- What it does: forms the soft outside of a prosthetic hand's moving thumb, which closes against two fingers at once.
- Measure from the thumb's pivot: x along the hand, z along the pivot from the middle of the thumb's plate.
- The plate is aluminium, 5 mm thick, through (22, 14.5), (39, 24) and (56, 27), 9 mm wide and 6 mm at the end, with three holes of 3.5 to 4 mm.
- The two fingertips are 15 mm wide, centred at z = −8 and z = +11.5.
- The palm's skin ends in a barrel of 26 mm radius about the pivot, over which the thumb swings 40°. With the hand nearly shut, thumb and palm should look like one form.
- 67 N at the tip; a glove goes on top.
- Annual quantity 300.

The fingertips leave a gap of about 4 mm between them, from z = −0.5 to +4. A thumb as narrow as a finger would rest mostly on one of them, so this one is 20 mm wide near its end and bears on both.

Its outline is cut from the same smooth body as the palm, with the blend at the ball of the thumb included. When the hand is nearly shut, the surface runs on across the crease. The root is a hollow cylinder of 26.4 mm radius about the pivot, which clears the palm's barrel by 0.4 mm through the whole swing.

Silicone is pressed and cured round the aluminium plate and fills the space between plate and outline. It passes through the three holes, so the pinch can't strip it off. Beyond the plate's end there are nearly 7 mm of rubber as a pad, and the tip is rounded to let the glove slide over.

CAD program (build123d, mm):

```python
"""Thumb cover."""

import functools
import math
from build123d import *

PIVOT_REACH = 88
THUMB_PIVOT = (51, 24)
THUMB_SEAT_D = 9
DIGIT_T = 5
THUMB_Z = 17
THUMB_CRANK = 13
THUMB_CRANK_WAY = 222
CRANK_PIN_D = 6
LINK_EYE_D = 10
THUMB_BONE = [(0, 0, 13), (22, 14.5, 9), (39, 24, 9), (56, 27, 6)]
BONE_HOLE, BONE_FILLET = 0.5, 1.5  # lightening holes, in widths
SEAM_GAP = 0.4
THENAR_R = 26
PALM_ROWS = [(-14, 0, 0, 25.3, 25.3, 2, 0), (6, 0, 0, 25.3, 25.3, 2, 0), (16, -0.5, -0.5, 26.5, 28.5, 2.2, 0), (30, -2.8, -0.5, 27.8, 33, 2.55, 2), (48, -8.5, 0, 26, 37, 2.7, 6),
             (66, -15, 0.5, 24, 39, 3, 11), (83, -22, 1.5, 21, 39, 3.2, 17), (95, -26, 1.5, 17, 38.5, 3.2, 19), (101, -26.5, 1.5, 15, 37.5, 3.2, 20)]
THUMB_ROWS = [(14, 2, 1, 17, 19, 2, 0), (31, 12.5, 5.5, 21, 22, 2.1, 0), (47, 24.5, 10.5, 23, 22, 2.2, 0), (62, 36.5, 15, 18.5, 17, 2.2, 0), (76, 45.5, 16.5, 13, 12.5, 2.1, 0),
              (91, 49.5, 17, 11.3, 11.3, 2.1, 0), (106, 51, 17, 9.3, 10, 2.1, 0)]
PALM_TIP = 7
THUMB_TIP = 11
THENAR_BLEND = 13
THUMB_CREASE = 93


def polar(r, angle, start=(0, 0)):
    return start[0] + r * math.cos(math.radians(angle)), start[1] + r * math.sin(math.radians(angle))


def fan(r0, r1, start, end):
    """Part of a ring (or, from r0 = 0, of a disc) between two angles."""
    arc = lambda r: Edge.make_three_point_arc(*(polar(r, a) for a in (start, (start + end) / 2, end)))
    sides = [Edge.make_line(polar(r0, a), polar(r1, a)) for a in (start, end)]
    return Face(Wire([arc(r1), *sides, *([arc(r0)] if r0 else [])]))


def belt(*circles):
    """Circles (x, y, diameter), each joined to the next by their common tangents."""
    faces = [Pos(x, y) * Face(Wire.make_circle(d / 2)) for x, y, d in circles]
    for (x0, y0, d0), (x1, y1, d1) in zip(circles, circles[1:]):
        way = math.degrees(math.atan2(y1 - y0, x1 - x0))
        spread = math.degrees(math.acos((d0 - d1) / 2 / math.hypot(x1 - x0, y1 - y0)))
        faces.append(Face(Wire.make_polygon([polar(d0 / 2, way - spread, (x0, y0)), polar(d1 / 2, way - spread, (x1, y1)),
                                             polar(d1 / 2, way + spread, (x1, y1)), polar(d0 / 2, way + spread, (x0, y0))])))
    return faces[0].fuse(*faces[1:]).clean()


def eased(rows, count):
    """Rows at even steps, on curves that pass through the given ones and never overshoot them."""
    gaps = [math.hypot(math.dist(a[:3], b[:3]), max(abs(b[3] - a[3]), abs(b[4] - a[4]))) for a, b in zip(rows, rows[1:])]
    rates = [[(v - u) / h for u, v in zip(a, b)] for a, b, h in zip(rows, rows[1:], gaps)]
    slopes = [rates[0], *([2 * p * q / (p + q) if p * q > 0 else 0 for p, q in zip(a, b)] for a, b in zip(rates, rates[1:])), rates[-1]]
    out = []
    for i in range(count):
        s, k = i * sum(gaps) / (count - 1), 0
        while k < len(gaps) - 1 and s > gaps[k]:
            s, k = s - gaps[k], k + 1
        t, h = s / gaps[k], gaps[k]
        out.append([(1 + 2 * t) * (1 - t) ** 2 * a + t * (1 - t) ** 2 * h * p + t * t * (3 - 2 * t) * b + t * t * (t - 1) * h * q
                    for a, b, p, q in zip(rows[k], rows[k + 1], slopes[k], slopes[k + 1])])
    return out


def flowing(rows, wall=0, tip=0, bent=False, count=18):
    """A smooth body through rows, less a wall; tip rounds its far end, and with bent the sections stand square to its path."""
    heading = lambda r, k: Vector(r[min(k + 1, len(r) - 1)][0] - r[max(k - 1, 0)][0], (r[min(k + 1, len(r) - 1)][1] - r[max(k - 1, 0)][1]) * bent).normalized()
    rows = [(x, y, z, a - wall, b - wall, n, arch) for x, y, z, a, b, n, arch in rows]
    if tip:
        (x, y, z, a, b, n, arch), way = rows[-1], heading(rows, len(rows) - 1) * (tip - wall)
        for out, size in (polar(1, 90 - angle) for angle in (25, 45, 62, 78)):
            rows.append((x + way.X * out, y + way.Y * out, z, a * size, b - a * (1 - size) if b > 2 * a else b * size, n, arch))
    rows, wires = eased(rows, count), []
    for k, (x, y, z, a, b, n, arch) in enumerate(rows):
        way, points = heading(rows, k), []
        for c, s in (polar(1, 15 * i + 217.5) for i in range(24)):
            full = (abs(c) ** n + abs(s) ** n) ** (-1 / n)
            across = a * c * full + arch * (s * full - 0.45) ** 2 / 2
            points.append(Vector(x - way.Y * across, y + way.X * across, z + b * s * full))
        wires.append(Wire([Edge.make_spline(points, periodic=True, parameters=list(range(25)))]))
    return Solid.make_loft(wires)


def nooks(sketch):
    """The inside corners of a sketch's outline."""
    face = sketch.faces()[0]
    return [v for v in sketch.vertices() if sum(face.is_inside(polar(0.2, a, (v.X, v.Y))) for a in range(1, 360, 2)) > 91]


def bone_holes(bone):
    """Lightening holes, which also key the moulded cover: half way along each length of the bone after the first, and at the joints between these."""
    spots = [tuple((p + q * t) / (1 + t) for p, q in zip(a, b)) for a, b in zip(bone[1:], bone[2:]) for t in (0, 1)]
    return [((x, y), round(2 * d * BONE_HOLE - 0.5) / 2) for x, y, d in spots[1:]]


def bone_outline(bone, lobes):
    with BuildSketch() as outline:
        add(belt(*bone))
        for lobe in lobes:
            add(belt(bone[0], lobe))
        fillet(nooks(outline), BONE_FILLET)
    return outline.sketch


def make_thumb():
    crank = polar(THUMB_CRANK, THUMB_CRANK_WAY)
    with BuildPart() as thumb:
        with BuildSketch():
            add(bone_outline(THUMB_BONE, [(*crank, LINK_EYE_D)]))
            for at, d in [((0, 0), THUMB_SEAT_D), (crank, CRANK_PIN_D), *bone_holes(THUMB_BONE)]:
                with Locations(at):
                    Circle(d / 2, mode=Mode.SUBTRACT)
        extrude(amount=DIGIT_T / 2, both=True)
    return thumb.part


def swing_room(centre, radius, start, end, low):
    """All that lies outside a barrel about a pivot, between two angles and above z = low."""
    return Solid.extrude(Pos(*centre, low) * fan(radius, 4 * PIVOT_REACH, start, end), (0, 0, 2 * PIVOT_REACH))


def blended(palm, thumb, radius):
    """Palm and thumb as one, with a blend along the line where they meet."""
    both = palm.fuse(thumb)
    return both.fillet(radius, [e for e in both.edges() if all(body.shell().distance_to(e @ 0.4) < 0.001 for body in (palm, thumb))])


@functools.cache
def palm_body(wall=0):
    return blended(flowing(PALM_ROWS, wall, PALM_TIP, count=25), flowing(THUMB_ROWS, wall, THUMB_TIP, True, 24), THENAR_BLEND + wall)


def thumb_body():
    return Pos(-THUMB_PIVOT[0], -THUMB_PIVOT[1], -THUMB_Z) * (palm_body() & swing_room(THUMB_PIVOT, THENAR_R + SEAM_GAP, -10, THUMB_CREASE, -PIVOT_REACH))


with BuildPart() as cover:
    add(thumb_body())
    add(make_thumb(), mode=Mode.SUBTRACT)

result = cover.part
```
